Two compression springs throw our switch by pushing on two cranks of an actuator. Please design the piece between a spring's inner end and its crank. Distances run from the crank's axis along the spring.

- Crank: round, up to 5.06 mm across, square to the spring. It reaches 5 mm to one side of the spring's axis and 8 mm to the other. An arm up to 3.4 mm thick joins it to the actuator along its whole length. At dead centre the arm points straight away from the spring, and it swings 58.5 degrees to each side of that line.
- Spring: 15 mm outside, 2.8 mm wire, ending at 4.5 mm. It pushes with 230 N at rest and 560 N at dead centre.
- Spring guide: a tongue 2 mm thick along the crank and 5 mm wide. Its end lies at 9.4 mm at rest and 5.1 mm at dead centre, where the guide broadens at 16 mm.

The piece turns 117 degrees on the greased crank in each of 16,000 throws, close to arcing contacts. At assembly the crank, with a 0.8 mm point, is pushed in endwise and shortens the spring by 3 mm. We need 40,000 a year.

The seat has to rock on the crank under 560 N and keep the spring in line with its guide.

- **Saddle:** an open groove of 2.53 mm radius, 1.5 mm deep. So shallow, it clears the crank's arm by 0.4 mm at either end of the swing. The crank can enter it endwise, and the spring keeps it there. The pressure is about 560 N / (10 x 4.6 mm) = 12 MPa, which greased nylon can carry.
- **Flange:** 14.4 mm across, under the spring's wire. Its inner edge is bevelled, so the crank's point slips under it and pushes the seat back.
- **Spigot:** 9 mm across at its root, in the spring's 9.4 mm bore. It ends 15 mm from the crank's axis. There it still holds 5.6 mm of the tongue at rest, and clears the guide's broad part by 1 mm at dead centre.
- **Slot:** 2.2 x 5.2 mm and blind, with 2 mm of plastic left above the saddle.

It is injection moulded in PA6-GF30, flame-retardant because of the arcs nearby. Saddle and slot open in opposite directions, so the mould needs no slides.

CAD program (OpenSCAD, mm):

```openscad
// Spring seat.
// Bears the spring's inner end, and rocks on a crank of the actuator with its greased saddle

$fn = 96;

DRAFT = 0.6;
PLAY = 0.2;
SPRING_OD = 15;
GUIDE_T = 2;
GUIDE_TONGUE = 5;
KNUCKLE = 2.5;
SADDLE = 4.5;

STEM_R = 4.5;      // stem radius at the saddle
STEM_TOP_R = 4.35; // stem radius at the top
TOP = 15;
ROUNDING = 0.5;

// Extrudes a centred rectangle upwards so that it widens by the angle on every side.
module flared(size, height, angle = DRAFT) {
    growth = 2 * height * tan(angle);
    linear_extrude(height = height, scale = [(size[0] + growth) / size[0], (size[1] + growth) / size[1]])
        square(size, center = true);
}

// Half section of the seat, with the stem's top edge rounded.
module profile() {
    taper = atan((STEM_R - STEM_TOP_R) / (TOP - SADDLE));
    centre = [STEM_TOP_R + ROUNDING * tan(taper) - ROUNDING / cos(taper), TOP - ROUNDING];
    steps = 24;
    polygon(concat(
        [[0, 1], [4, 1], [6, 2], [7.15, 3.5], [7.2, SADDLE], [STEM_R, SADDLE]],
        [for (i = [0:steps])
            let (a = taper + (90 - taper) * i / steps)
            centre + ROUNDING * [cos(a), sin(a)]],
        [[0, TOP]]
    ));
}

module spring_seat() {
    difference() {
        rotate_extrude() profile();
        rotate([0, 90, 0])
            cylinder(r = KNUCKLE + 0.03, h = SPRING_OD, center = true);
        translate([0, 0, SADDLE])
            flared([GUIDE_T + PLAY, GUIDE_TONGUE + PLAY], 12);
    }
}

spring_seat();
```
